Twenty-four of these form the commutator ring of a 180 V, two-pole motor: 240,000 a year. Each passes current, 1.2 A in all, from the brushes to the coils at 2,500 rpm.

The datum is the shaft axis and the ring's rear end, z pointing forward.

- Hub: resin moulded round the ring, 17 mm long from z = 0, bored 15 mm for the steel shaft. Keep live copper at least 4 mm from the shaft. The hub must hold each piece when hot.
- Brushes: carbon, 5 mm round the ring by 8 mm along it, from z = 3 to 11, running on a 34 mm diameter. The ring is trued on the finished armature.
- Coils: two wire ends of 0.5 mm arrive at each piece from the front and are fused to it, clear of the brushes. The end turns begin at z = 30.5.

At 240,000 a year one drawn copper section, sawn to 21 mm, is the cheapest start. ETP copper conducts well and fuses to the wires.

The section is a 15° wedge with a dovetail root. The root is 1.8 mm wide at the foot and 1.1 mm at the neck, so the resin locks it against flying outward without relying on adhesion. Lengthwise, a plain root locks nothing: it runs straight through the hub, and only the resin's grip keeps a hot bar from creeping along the shaft. So a notch is sawn across the foot, 1 mm deep and 2 mm long, from z = 7.5 to 9.5, and the resin fills it. The foot stays 5 mm from the shaft.

The flanks leave 0.8 mm between neighbours, which differ by about 180 / 12 = 15 V. The 5 mm brush spans that gap, so it always touches the next bar before it leaves the last.

The first 17 mm are turned down to the 34 mm track. The last 4 mm stay at 35 mm as a riser for the wires. Its slit is 0.5 mm wide and 1.5 mm deep, for two wires one above the other. A 10 mm cutter makes it, and its curved floor runs out 0.4 mm before the track.

The part in OpenSCAD (millimetres):

```openscad
// Commutator bar. The brush track is skimmed on the finished armature.

$fn = 360;

WIRE_D = 0.5;
BARS = 24;
COMM_L = 21;
COMM_D = 34;
COMM_HUB_D = 29;
BAR_GAP = 0.8;
DOVETAIL_R = 12.5;
DOVETAIL_W = [1.8, 1.1];
COMM_HUB_L = 17;
// the hub's resin fills a notch across the foot, and locks the bar lengthwise
FOOT_NOTCH_DEPTH = 1;
FOOT_NOTCH_L = 2;
// the bars stand out of the hub as risers, slit for the coil ends
RISER_D = 35;
WIRE_SLOT_DEPTH = 1.5;
WIRE_SLOT_R = 5;

eps = 0.01;

function polar(r, angle, centre = [0, 0]) = centre + r * [cos(angle), sin(angle)];

module ring(od, bore, length) {
    linear_extrude(length)
        difference() {
            circle(d = od);
            circle(d = bore);
        }
}

module bar_blank() {
    foot = DOVETAIL_W[0];
    neck = DOVETAIL_W[1];
    apex = [BAR_GAP / 2 / sin(180 / BARS), 0];

    linear_extrude(COMM_L)
        union() {
            intersection() {
                difference() {
                    circle(d = RISER_D);
                    circle(d = COMM_HUB_D);
                }
                polygon([apex, polar(COMM_D, -180 / BARS, apex), polar(COMM_D, 180 / BARS, apex)]);
            }
            polygon([
                [DOVETAIL_R, -foot / 2],
                [COMM_HUB_D / 2, -neck / 2],
                [COMM_HUB_D / 2, neck / 2],
                [DOVETAIL_R, foot / 2]
            ]);
        }
}

difference() {
    bar_blank();
    translate([0, 0, -eps])
        ring(2 * RISER_D, COMM_D, COMM_HUB_L + eps);
    translate([DOVETAIL_R - eps, -DOVETAIL_W[0], (COMM_HUB_L - FOOT_NOTCH_L) / 2])
        cube([FOOT_NOTCH_DEPTH + eps, 2 * DOVETAIL_W[0], FOOT_NOTCH_L]);
    translate([RISER_D / 2 - WIRE_SLOT_DEPTH + WIRE_SLOT_R, 0, COMM_L])
        rotate([90, 0, 0])
            cylinder(r = WIRE_SLOT_R, h = WIRE_D, center = true);
}
```
